Hot coolant leaves a diesel engine at its thermostat and has to reach the top of the radiator. The engine shakes on rubber mounts; the radiator stands still.

Measured from the centre of the thermostat spout's mouth (x toward the radiator, y across, z up):
- The spout is 63.5 mm outside and points up.
- The radiator's neck is 63.5 mm outside as well. Its mouth is at x 350, y 90, z 540 and faces back along x.
- A straight rubber hose, 100 mm long, joins the pipe to each of them, with 10 mm left between the mouths.
- The fan's guard begins at x 173 and reaches up to z 285. The fan's shroud begins at x 265 and reaches up to z 450.
- Coolant: up to 0.7 bar and about 100 °C.

The hoses take up the shaking, so the pipe between them can be rigid. I bend it from one steel tube, 63.5 x 3 mm, the same outside as spout and neck, so both hoses are alike. Zinc plating protects its outside. Both ends are plugged in the bath, because hot coolant dissolves zinc and makes sludge of it; inside, the coolant's inhibitor protects the steel.

It rises from the spout, leans over to make up the 90 mm across, climbs again at x 75 and then turns toward the neck. There its underside is at z 508, well above the shroud, and on its way up the pipe keeps at least 66 mm from the fan's guard. That takes three bends, two of 41° and one of 90°. All have a radius of 100 mm, so one bending tool does them.

Between the bends at least 100 mm stays straight for the clamp of the bending machine. The ends have 98 and 165 mm straight, more than the 45 mm that each hose covers.

Smooth ends won't do: at 0.7 bar the coolant pushes each hose off with some 220 N, and a hose that slips sprays hot coolant. So before plating, a ring of 1.5 mm brass wire is brazed round each end, its middle 5 mm from the mouth. The hose's clamp sits behind this bead.

The part in CadQuery (millimetres):

```python
"""Top pipe. A bent tube with a wire bead at each end; its origin is its first point, 10 mm above the centre of the spout's mouth.

The places below are counted from the generator set's own origin; x, y and z point as in the brief.
"""

import math
import cadquery as cq

THERMOSTAT = (2690, -190, 1320)
WATER_D = 63.5
TOP_NECK_X = 3040
TOP_NECK = (-100, 1860)
WATER_WALL = 3
WATER_BEND = 100
BEAD_WIRE, BEAD_AT = 1.5, 5  # the wire's thickness, and its middle from the mouth
BRAZE = 0.1  # the wire is drawn this deep in the tube, so that they make one solid


def route(points, r):
    """Straight lines through the points, each corner rounded by its radius."""
    edges, start = [], points[0]
    for before, p, after in zip(points, points[1:], points[2:]):
        a, b = (before - p).normalized(), (after - p).normalized()
        half = a.getAngle(b) / 2
        reach = r / math.tan(half)
        middle = p + (a + b).normalized() * (r / math.sin(half) - r)
        edges.append(cq.Edge.makeLine(start, p + a * reach))
        edges.append(cq.Edge.makeThreePointArc(p + a * reach, middle, p + b * reach))
        start = p + b * reach
    edges.append(cq.Edge.makeLine(start, points[-1]))
    return cq.Wire.assembleEdges(edges)


def pipe(points, radius, d, wall):
    mouth = cq.Plane(origin=points[0], normal=points[1] - points[0])
    return cq.Workplane(mouth).circle(d / 2).circle(d / 2 - wall).sweep(route(points, radius))


def bead(mouth, onward, d):
    """A ring of brass wire, brazed on behind a tube's mouth; it keeps a clamped hose on."""
    inward = (onward - mouth).normalized()
    return cq.Solid.makeTorus((d + BEAD_WIRE) / 2 - BRAZE, BEAD_WIRE / 2, mouth + inward * BEAD_AT, inward)


TOP_PIPE = [
    (*THERMOSTAT[:2], THERMOSTAT[2] + 10),
    (*THERMOSTAT[:2], 1465),
    (2765, TOP_NECK[0], 1600),
    (2765, *TOP_NECK),
    (TOP_NECK_X - 10, *TOP_NECK),
]

points = [cq.Vector(*p) - cq.Vector(*TOP_PIPE[0]) for p in TOP_PIPE]

tube = pipe(points, WATER_BEND, WATER_D, WATER_WALL)
result = tube.union(bead(points[0], points[1], WATER_D)).union(bead(points[-1], points[-2], WATER_D))
```
